- Job: cover a micro servo's gears, hold the upper bearings, stop the output and mount the servo.
- Datum: middle of the servo's underside, z up, mm. The body below ends at z 17.7, 23.2 × 12. A rim on it, 0.8 high and 0.8 thick, locates this part, 0.05 clear of its walls and screw posts; it is left off from x −5 to 7.
- Bay: cut-out 23.6 × 12.4, face at z 19.3, two 1.8 screws 28 apart along x.
- Ball bearing 5 × 8 × 2: x 5.4, underside z 25.4, side load 56 N. A 5 mm journal leaves upward.
- Gear pin 1.11: x −0.6, top z 27.3, side load 29 N.
- Gears: 10 across on both axes up to z 21.4; output gear 9.9 across up to z 23.85; a 3.25 pinion round the pin up to z 25.3.
- Stop lug on the output gear: 1.6 wide, radius 4.95, top z 25.15, pointing +x at centre. Stop it at 90° each way against 0.196 N m.
- Four 1.2 tapping screws from below at (±10.3, ±4.7), tips z 22.2.
- Label: 6 along x, 10 along y, 0.1 thick, sunk in the roof at x −7.5.
- Quantity: 200,000 a year, for dry use.

Screw threads, ears and stops all load this part, so it is moulded in 30% glass-filled nylon. The mould parts under the ears, and the walls draft 0.5° both ways from there.

An 11.4 mm turret covers the output gear and a 5.5 mm lobe covers the pinion, so the rest of the roof stays down at z 24. The bearing sits on six crush ribs, 7.92 mm across for the 8 mm ring, which grip without demanding a precise bore. Nylon relaxes, so a drop of adhesive between the ribs keeps the ring fast. A capped boss holds the pin's top, since a pin held only at its foot would bend far more.

The lug runs in a track that ends at two flat ledges. Contact is about 0.9 mm² at a 4.5 mm radius, so stall gives 44 N / 0.9 = 49 MPa.

The ears are 2.3 mm thick with 2.0 mm holes, slotted to the ends. Screw pilots are 1.0 mm wide and 5.1 deep, for 4.5 mm of thread.

The model, in build123d:

```python
"""Top case."""

import math
from typing import NamedTuple
from build123d import *

CASE_L, CASE_W, CASE_R = 23.2, 12.0, 1.2
UPPER_SEAM = 17.7
ROOF_Z = 24.0
DRAFT = 0.5
EDGE_R = 0.2
TURRET_R = 0.3
ROOT_R = 0.4
EAR_SPAN, EAR_Z, EAR_T, EAR_R = 32.5, 19.3, 2.3, 1.4
EAR_PITCH, EAR_HOLE, EAR_SLOT = 28.0, 2.0, 1.0  # micro servo bay: 23.6 x 12.4, two screws at 28
TURRET_D, TURRET_Z, LOBE_D, NECK_R = 11.4, 27.5, 5.5, 0.6
STEP_D, STEP_Z, BOSS_D, SHAFT_HOLE = 9.4, 28.3, 2.8, 5.2
DIMPLE_AT, DIMPLE_D = (13.2, 3.7), 1.4
LABEL_X, LABEL_L, LABEL_W, LABEL_R, LABEL_T, LABEL_GAP = -7.5, 6.0, 10.0, 0.7, 0.1, 0.15
WALL = 0.9
INNER_R = 0.25
FIT = 0.05
LEAD_IN = 0.3
SCREW_X = 10.3
SCREW_Y = 4.7
PILOT_D = 1.0
PILOT_DEPTH = 5.1
POST = 2.6
WHEEL_ROOM, TURRET_BORE, LOBE_BORE, LEDGE_Z, RELIEF = 10.4, 10.1, 3.7, 24.1, 0.2
CRUSH_RIBS, CRUSH_W, CRUSH = 6, 1.0, 0.08  # the ribs that grip the bearing
CORNERS = [(sx * SCREW_X, sy * SCREW_Y) for sx in (-1, 1) for sy in (-1, 1)]
MODULE = 0.3


class Gear(NamedTuple):
    teeth: int
    shift: float
    tip_d: float
    backlash: float

    @property
    def root_d(self):
        return MODULE * (self.teeth - 2.5 + 2 * self.shift)


class Stage(NamedTuple):
    """The wheel that a pinion drives, its underside and its face width."""

    wheel: Gear
    z: float
    face: float

    @property
    def centres(self):
        return MODULE * (PINION.teeth + self.wheel.teeth) / 2

    @property
    def ratio(self):
        return self.wheel.teeth / PINION.teeth

    @property
    def top(self):
        return self.z + self.face


BACKLASH = 0.025
PINION = Gear(8, 0.5, 3.25, 0)
OUTPUT_WHEEL = Gear(32, -0.5, 9.9, BACKLASH)
STAGE_4 = Stage(OUTPUT_WHEEL, 21.65, 2.2)
OUT_X = 5.4
PIN_X = OUT_X - STAGE_4.centres  # the gear pin stands one centre distance from the output
PLAY = 0.04
BREAK = 0.1
PIN_BORE = 1.15
PIN_Z = 15.0
PIN_L = 12.3
PIN_D = PIN_BORE - PLAY  # the hardened pinions' bores stay as drilled, too fine to be ground
BEARING_D = 8.0
BEARING_H = 2.0
BEARING_GAP_D = 6.2
BEARING_Z = 25.4
STOP_W = 1.6
UP = (Align.CENTER, Align.CENTER, Align.MIN)
DOWN = (Align.CENTER, Align.CENTER, Align.MAX)


def turned(points):
    """The half section of a round piece about Z, from (diameter, z) corners."""
    with BuildSketch(Plane.XZ) as section:
        Polygon(*[(d / 2, z) for d, z in points], align=None)
    return section.sketch


def case_outline(z, inset=0.0):
    with BuildSketch(Plane.XY.offset(z)) as outline:
        RectangleRounded(CASE_L - 2 * inset, CASE_W - 2 * inset, CASE_R - inset)
    return outline.sketch


def chamber(z, inset=0.0, post=POST):
    """The room inside the walls, less the four screw posts."""
    with BuildSketch() as room:
        Rectangle(CASE_L - 2 * (WALL + inset), CASE_W - 2 * (WALL + inset))
        with GridLocations(CASE_L, CASE_W, 2, 2):
            RectangleRounded(2 * (post + inset), 2 * (post + inset), POST / 2 + inset, mode=Mode.SUBTRACT)
        if inset < INNER_R:
            reach = room.sketch.bounding_box().max
            fillet(room.vertices().filter_by(lambda v: max(abs(v.X) - reach.X, abs(v.Y) - reach.Y) > -1e-3), INNER_R + BREAK - inset)
    return Pos(Z=z) * room.sketch


def at_height(edges, z):
    return edges.filter_by(lambda e: abs(e.bounding_box().min.Z - z) < 1e-3 and e.bounding_box().size.Z < 1e-3)


def lean(height):
    return height * math.tan(math.radians(DRAFT))


def drafted(outline, height, radius=0.0):
    """A prism that narrows away from its outline by the mould's draft, its far edges rounded; a negative height goes down."""
    base = outline.bounding_box().center()
    with BuildPart() as prism:
        extrude(outline, abs(height), dir=(0, 0, math.copysign(1, height)))
        draft(prism.faces().filter_by(Plane.XY, reverse=True), Plane(base, z_dir=(0, 0, height)), DRAFT)
        if radius:
            fillet(at_height(prism.edges(), base.Z + height), radius)
    return prism.part


def socket(d, depth, mouth=LEAD_IN / 2):
    """A flat-bottomed seat that goes up from z = 0, with a lead-in at its mouth."""
    with BuildPart() as seat:
        revolve(turned([(0, 0), (d + 2 * mouth, 0), (d, 2 * mouth), (d, depth), (0, depth)]), Axis.Z)
    return seat.part


ear_top, ceiling, seat_top = EAR_Z + EAR_T, ROOF_Z - WALL - LABEL_T, BEARING_Z + BEARING_H
with BuildPart() as case:
    add(drafted(case_outline(EAR_Z), ROOF_Z - EAR_Z, EDGE_R))
    add(drafted(case_outline(EAR_Z), UPPER_SEAM - EAR_Z))
    # Mounting ears, blended into the end walls, with slotted holes
    with BuildSketch(Plane.XY.offset(EAR_Z), mode=Mode.PRIVATE) as ears:
        RectangleRounded(EAR_SPAN, CASE_W, EAR_R)
        with GridLocations(EAR_PITCH, 1, 2, 1):
            Circle(EAR_HOLE / 2, mode=Mode.SUBTRACT)
        with GridLocations(EAR_SPAN, 1, 2, 1):
            Rectangle(EAR_SPAN - EAR_PITCH, EAR_SLOT, mode=Mode.SUBTRACT)
        fillet(ears.vertices().filter_by(lambda v: abs(abs(v.Y) - EAR_SLOT / 2) < 1e-3), TURRET_R)
    add(drafted(ears.sketch, EAR_T, EDGE_R))
    with BuildPart() as blends:
        with Locations((0, 0, ear_top)):
            Box(EAR_SPAN, 2 * CASE_W, ROOT_R, align=DOWN)
        extrude(case_outline(ear_top, FIT), 2 * ROOT_R)
        fillet(at_height(blends.edges(), ear_top).filter_by(lambda e: abs(e.center().X) < CASE_L / 2 and abs(e.center().Y) < CASE_W / 2), ROOT_R)
        with Locations((0, 0, ear_top)):
            Box(CASE_L + 3 * ROOT_R, CASE_W - 2 * TURRET_R, EAR_T, mode=Mode.INTERSECT)
    with Locations((*DIMPLE_AT, ear_top)):
        Cylinder(DIMPLE_D / 2, BREAK, align=DOWN, mode=Mode.SUBTRACT)
    # Turret over the output and lobe over the last pinion; the step holds the bearing, the boss the gear pin
    with BuildPart() as turret:
        for x, d in ((OUT_X, TURRET_D), (PIN_X, LOBE_D)):
            with Locations((x, 0, ROOF_Z)):
                Cone(d / 2, d / 2 - lean(TURRET_Z - ROOF_Z), TURRET_Z - ROOF_Z, align=UP)
        fillet(turret.edges().filter_by(lambda e: e.bounding_box().size.Z > 1 and abs(e.center().Y) > 1), NECK_R)
        fillet(at_height(turret.edges(), TURRET_Z), TURRET_R)
        with Locations((0, 0, ROOF_Z)):
            Box(2 * CASE_L, 2 * CASE_W, ROOT_R, align=DOWN)
        fillet(at_height(turret.edges(), ROOF_Z).filter_by(GeomType.LINE, reverse=True), ROOT_R)
        with BuildSketch(Plane.YZ):  # the blend at its foot runs out at the roof's edges
            with Locations((0, ROOF_Z)):
                Trapezoid(CASE_W - 2 * (EDGE_R + FIT), STEP_Z - ROOF_Z, 90 - DRAFT, align=(Align.CENTER, Align.MIN))
        extrude(amount=CASE_L / 2 - EDGE_R - FIT, both=True, mode=Mode.INTERSECT)
    for x, d in ((OUT_X, STEP_D), (PIN_X, BOSS_D)):
        with BuildPart() as step:
            with Locations((x, 0, TURRET_Z)):
                Cylinder(d / 2 + EDGE_R + FIT, EDGE_R, align=DOWN)
                Cone(d / 2, d / 2 - lean(STEP_Z - TURRET_Z), STEP_Z - TURRET_Z, align=UP)
            fillet([at_height(step.edges(), z).sort_by(SortBy.RADIUS)[0] for z in (TURRET_Z, STEP_Z)], EDGE_R)
    with BuildSketch(Plane.XY.offset(ROOF_Z)):  # recess for the label
        with Locations((LABEL_X, 0)):
            RectangleRounded(LABEL_L + 2 * LABEL_GAP, LABEL_W + 2 * LABEL_GAP, LABEL_R + LABEL_GAP)
    extrude(amount=-LABEL_T, mode=Mode.SUBTRACT)
    # Gear chamber, scalloped beside the loose wheels, and the track of the stop lug, which ends at two ledges
    add(drafted(chamber(UPPER_SEAM), ceiling - UPPER_SEAM, INNER_R), mode=Mode.SUBTRACT)
    with Locations((OUT_X, 0, UPPER_SEAM), (PIN_X, 0, UPPER_SEAM)):
        Cone(WHEEL_ROOM / 2, WHEEL_ROOM / 2 - lean(STAGE_4.z - UPPER_SEAM), STAGE_4.z - UPPER_SEAM, align=UP, mode=Mode.SUBTRACT)
    with Locations((OUT_X, 0, ceiling - INNER_R)):
        Cylinder(TURRET_BORE / 2, LEDGE_Z - ceiling + INNER_R, align=UP, mode=Mode.SUBTRACT)
    with BuildSketch(Plane.XY.offset(ceiling)):
        SlotCenterPoint(((PIN_X + OUT_X) / 2, 0), (PIN_X, 0), LOBE_BORE)
    extrude(amount=BEARING_Z - ceiling, mode=Mode.SUBTRACT)
    with BuildSketch(Plane.XY.offset(LEDGE_Z)):
        with Locations((OUT_X, 0)):
            Circle(TURRET_BORE / 2)
        with Locations((OUT_X - STOP_W / 2, 0)):
            Rectangle(CASE_W, CASE_W, align=(Align.MIN, Align.CENTER), mode=Mode.INTERSECT)
    extrude(amount=BEARING_Z - LEDGE_Z, mode=Mode.SUBTRACT)
    # Bearing seat with crush ribs, relieved over the inner ring; seat of the gear pin; pilot holes of the screws
    with Locations((OUT_X, 0, LEDGE_Z)):
        Cylinder((BEARING_D - CRUSH + LEAD_IN) / 2, BEARING_Z - LEDGE_Z, align=UP, mode=Mode.SUBTRACT)
    with Locations((OUT_X, 0, BEARING_Z)):
        add(socket(BEARING_D - CRUSH, BEARING_H), mode=Mode.SUBTRACT)
    with BuildSketch(Plane.XY.offset(BEARING_Z)):
        with Locations((OUT_X, 0)):
            Circle((BEARING_D + FIT) / 2)
            with PolarLocations(BEARING_D / 2, CRUSH_RIBS):
                Rectangle(CRUSH_W, CRUSH_W, mode=Mode.SUBTRACT)
    extrude(amount=BEARING_H, mode=Mode.SUBTRACT)
    with Locations((OUT_X, 0, seat_top)):
        Cylinder(BEARING_GAP_D / 2 + RELIEF, RELIEF, align=UP, mode=Mode.SUBTRACT)
        Cylinder(SHAFT_HOLE / 2, STEP_Z - seat_top, align=UP, mode=Mode.SUBTRACT)
    with Locations((PIN_X, 0, BEARING_Z)):
        add(socket(PIN_D, PIN_Z + PIN_L + RELIEF - BEARING_Z), mode=Mode.SUBTRACT)
    with Locations(*[(x, y, UPPER_SEAM) for x, y in CORNERS]):
        add(socket(PILOT_D, PILOT_DEPTH), mode=Mode.SUBTRACT)

result = case.part
```
